- Bottom plate of a welded hanger that carries a robot arm head down.
- Datum: the arm's swivel axis; x to the front.
- Above it stand two 20 mm side walls, outer faces at x = ±170, 450 mm long, and two 10 mm cross walls, outer faces at y = ±200.
- Below lies a mounting plate, drawn up by M20 bolts at x = ±203, y = ±200 and shimmed there. It spans x = ±232, y = ±235, with a rear nose to x = −290 between y = ±110. The upper arm swings past its slanted rear corners.
- Eight M12 screws above, at x = ±196, y = ±50 and ±150, are driven from below before the mounting plate is fitted.
- An 84 mm square gearmotor hangs on the axis, 54 mm above this plate. It must drop 81 mm to come out; the mounting plate has a well for the last 7 mm.
- Load: 290 kg and 2,500 N·m.
- 40 a year.

The bolts stand 33 mm outside the side walls, so the plate bends there. The moment turns with the arm, and is worst over a corner, where one bolt takes it across the 0.57 m diagonal: about 2,500/0.57 + 2,850/4 = 5.1 kN. Even if only an 80 mm strip works, 20 mm plate sees 5,100 × 33/(80 × 20²/6) = 32 MPa. I choose 20 mm S235, cut by plasma.

The outline follows the mounting plate, slanted rear corners included, so nothing juts into the upper arm's path.

The middle is open, 220 × 280 mm with 30 mm corners. Without the opening the gearmotor would land on the plate after 54 mm and couldn't come out.

Eight 26 mm holes lie under the M12 screws; head and driver pass through them. The four bolt holes are 22 mm and drilled in a jig, since they have to match the plate below. The other openings need no such accuracy and stay as cut.

The part in CadQuery (millimetres):

```python
"""Hanger foot."""

import cadquery as cq

THICKNESS = 20
MOUNT_OUTLINE = [(-232, -235), (232, -235), (232, 235), (-232, 235), (-290, 110), (-290, -110)]  # the rear corners are cut back for the upper arm
CLEARANCE = 22  # M20

plate = (
    cq.Workplane("XY")
    .polyline(MOUNT_OUTLINE)
    .close()
    .extrude(THICKNESS)
    .edges("|Z and (not >X)")
    .fillet(40)
    .edges("|Z and >X")
    .fillet(32)
)

window = cq.Workplane("XY").rect(220, 280).extrude(THICKNESS).edges("|Z").fillet(30)

result = (
    plate.cut(window)
    # a driver reaches the hanger screws through the round holes
    .faces(">Z")
    .workplane(origin=(0, 0, 0))
    .rarray(2 * 196, 100, 2, 4)
    .hole(26)
    # levelling bolts
    .faces(">Z")
    .workplane(origin=(0, 0, 0))
    .rarray(2 * 203, 2 * 200, 2, 2)
    .hole(CLEARANCE)
)
```
